We need the underside of a small aircraft's left wing panel, 100 a year. The shop can't lay up carbon.

Datum: the root's leading edge, measured outwards and aft. The panel is 579.5 mm long. Its chord is 372 mm at the root and 134 mm at the tip, where the leading edge lies 399 mm further aft. The wing is 39 mm deep inside at the root and 13 mm at the tip, with 3 degrees of twist, nose down.

An elevon fills the trailing edge from 162.4 to 526.8 mm out. It hinges at the lower surface on a line from 341 mm aft at its inner end to 483 mm at its outer end. A servo cover, 51.2 mm square with 5.6 mm corners, lies flush at 212.5 out, 302.4 aft, square to that line.

Foam stringers bonded inside leave 23 mm of free skin between them. In the sun, at 50 °C, the skin sees an estimated 4.3 MPa of compression.

This is a large, thin, double-curved shell, so I form it from ASA sheet over one mould and trim it. ASA stands sunlight and rain.

The sheet is 0.55 mm, and about 0.45 mm round the leading edge, where it is drawn most. The skin weighs about 70 g. Between stringers it buckles at roughly 3.6 x 2,300 x (0.55 / 23)² = 4.7 MPa. That is only just above the 4.3 MPa from the sun, so a heated panel must prove it.

The shell ends at the leading edge, so it comes off the mould without an undercut.

The cut-out for the elevon runs 0.6 mm ahead of the hinge line. It leaves 2.9 mm at the elevon's inner end and 1.7 mm at the outer. Its corners have a 1.6 mm radius, so that no crack starts there. The servo opening is 52 mm square with 6 mm corners, which gives the cover 0.4 mm all round.

CAD program (build123d, mm):

```python
"""Left lower skin, as it lies in flight: x outwards from the aircraft's centre line, y aft, z up.
The root's leading edge, the brief's datum, lies at x = 185.5, y = 144.3."""

import math
from bisect import bisect
from functools import cache
from build123d import *

SEAM = 185
SEAM_GAP = 1
TIP = 765
LEADING = [(0, -20), (14, -15), (35, 0), (61, 25), (85, 53), (108, 79), (132, 102), (156, 122), (SEAM, 144), (TIP, 543)]
TRAILING = [(0, 566), (30, 562), (63, 552), (96, 539), (128, 527), (160, 519), (190, 516), (226, 518), (260, 525), (300, 536), (TIP, 677)]
HALF_DEPTH = [(0, 51), (22, 48.5), (48, 42.5), (80, 34.5), (115, 27), (150, 22), (SEAM, 19.5), (TIP, 6.5)]
CAMBER = [(0, -4), (70, -1.5), (130, 3), (SEAM, 4.5), (TIP, 1.5)]
NOSE_DROP = [(0, 0), (110, 0), (SEAM, -1), (TIP, -18.5)]  # anhedral and 3 degrees of washout
TAIL_DROP = [(0, 0), (110, 0), (SEAM, -0.7), (TIP, -11.5)]
REFLEX = [(0, 4.1), (60, 3.7), (110, 3.4), (SEAM, 3.6), (TIP, 2.3)]  # how far the mean line sags at two thirds of the chord
CAMBER_END = 0.82  # the share of the chord where the camber dies out
SKIN, NOSE_SKIN = 0.55, 0.45
GLUE = 0.15
WING_EDGE = SEAM + SEAM_GAP / 2
WING_STATIONS = [WING_EDGE, 205, 226, 250, 275, 300, 330, 370, 420, 480, 540, 600, 660, 715, TIP]
HINGE_AT = 0.78
ELEVON_IN = 345
ELEVON_OUT = 714
HINGE_GAP = 0.6
WIPER_GAP = 1.9
HORN_X = 390
SERVO_BAY = (-12.5, -54.5, 52, 52, 6)  # from the horn, along and across the hinge line


def faired(rows):
    """A smooth curve through the rows: level on the centre line, straight between the last two."""
    xs, ys = zip(*rows[:-1])
    run = (rows[-1][1] - ys[-1]) / (rows[-1][0] - xs[-1])
    slopes = [0.0] * (len(xs) - 1) + [run]
    for _ in range(50):
        for i in range(1, len(xs) - 1):
            a, b = xs[i] - xs[i - 1], xs[i + 1] - xs[i]
            slopes[i] = (3 * (b * (ys[i] - ys[i - 1]) / a + a * (ys[i + 1] - ys[i]) / b) - b * slopes[i - 1] - a * slopes[i + 1]) / (2 * (a + b))

    def value(x):
        x = abs(x)
        if x >= xs[-1]:
            return ys[-1] + run * (x - xs[-1])
        i = bisect(xs, x) - 1
        h = xs[i + 1] - xs[i]
        t = (x - xs[i]) / h
        return (1 - t) ** 2 * ((1 + 2 * t) * ys[i] + t * h * slopes[i]) + t * t * ((3 - 2 * t) * ys[i + 1] + (t - 1) * h * slopes[i + 1])
    return value


leading, trailing, half_depth, camber, reflex, nose_drop, tail_drop = map(faired, (LEADING, TRAILING, HALF_DEPTH, CAMBER, REFLEX, NOSE_DROP, TAIL_DROP))
SHARES = [(k / 16) ** 2 for k in range(17)]


def fullness(s):
    return 2.6 * math.sqrt(s) * (1 - s)


def mould(x, s, side):
    """The mould line at the share s of the chord: side 1 above, -1 below, 0 the mean line."""
    length = trailing(x) - leading(x)
    mean = nose_drop(x) + (tail_drop(x) - nose_drop(x)) * s + s * (1 - s) * (camber(x) * 9.2 * (CAMBER_END - s) - reflex(x) * 6.75 * s)
    return Vector(x, leading(x) + length * s, mean + side * (GLUE / 2 + half_depth(x) * fullness(s)))


def outside(x, s, side):
    """The skin's outer face over that point of the mould line, at the same x."""
    point = mould(x, s, side)
    if s == 1:
        return point + Vector(0, 0, side * SKIN)
    along = mould(x, s + 1e-6, side) - point
    normal = (mould(x + 0.01, s, side) - mould(x - 0.01, s, side)).cross(along).normalized() * side
    wall = NOSE_SKIN + (SKIN - NOSE_SKIN) * min(max(50 * (s - 0.016), 0), 1)
    out = point + Vector(0, normal.Y, normal.Z) * (wall / (1 - normal.X ** 2))
    return Vector(x, out.Y, point.Z + side * SKIN) if s == 0 else out


def curve(points):
    return Edge.make_spline([Vector(p) for p in points], parameters=list(range(len(points))))


def closed(*runs):
    """A wire of smooth runs and single corners, joined by straight lines."""
    edges = []
    for run, following in zip(runs, runs[1:] + runs[:1]):
        edges += [curve(run)] if len(run) > 1 else []
        edges.append(Edge.make_line(run[-1], following[0]))
    return Wire(edges)


def skin_section(x, side):
    inner, outer = [mould(x, s, side) for s in SHARES], [outside(x, s, side) for s in SHARES]
    return closed(outer, inner[::-1], [Vector(x, outer[0].Y, inner[0].Z)])


def hinge_point(x):
    return mould(x, HINGE_AT, -1) - Vector(0, 0, SKIN)


HINGE_WAY = (hinge_point(ELEVON_OUT) - hinge_point(ELEVON_IN)).normalized()
HINGE_AFT = Vector(0, 0, 1).cross(HINGE_WAY).normalized()
HINGE_UP = HINGE_WAY.cross(HINGE_AFT)
LINK = Plane(hinge_point(HORN_X), x_dir=HINGE_WAY, z_dir=HINGE_UP)  # x along the hinge, y aft, z up
SERVO_PLAN = Plane((LINK.origin.X, LINK.origin.Y, 0), x_dir=(HINGE_WAY.X, HINGE_WAY.Y, 0), z_dir=(0, 0, 1))


def opening(size, grow=0.0, plan=Plane.XY):
    x, y, width, length, radius = size
    with BuildSketch(plan) as sketch:
        with Locations((x, y)):
            RectangleRounded(width + 2 * grow, length + 2 * grow, max(radius + grow, 0.5))
    return sketch.sketch.face()


def polygon(points, plane=Plane.XY):
    return Face(Wire.make_polygon([plane.from_local_coords((*p, 0)) for p in points]))


def prism(face, low=-90, high=90):
    return Solid.extrude(Pos(0, 0, low) * face, (0, 0, high - low))


def elevon_cutout(side):
    ahead = (WIPER_GAP if side > 0 else HINGE_GAP) / HINGE_AFT.Y
    a, b = hinge_point(ELEVON_IN), hinge_point(ELEVON_OUT)
    cutout = polygon([(a.X, a.Y - ahead), (b.X, b.Y - ahead), (b.X, b.Y + 50), (a.X, a.Y + 80)])
    return cutout.fillet_2d(1.6, cutout.vertices())


@cache
def make_left_upper_skin(side=1):
    with BuildPart() as skin:
        add(Solid.make_loft([skin_section(x, side) for x in WING_STATIONS]))
        add(prism(elevon_cutout(side)), mode=Mode.SUBTRACT)
    return skin.part


@cache
def make_left_lower_skin():
    with BuildPart() as skin:
        add(make_left_upper_skin(-1))
        add(prism(opening(SERVO_BAY, plan=SERVO_PLAN)), mode=Mode.SUBTRACT)
    return skin.part


result = make_left_lower_skin()
```
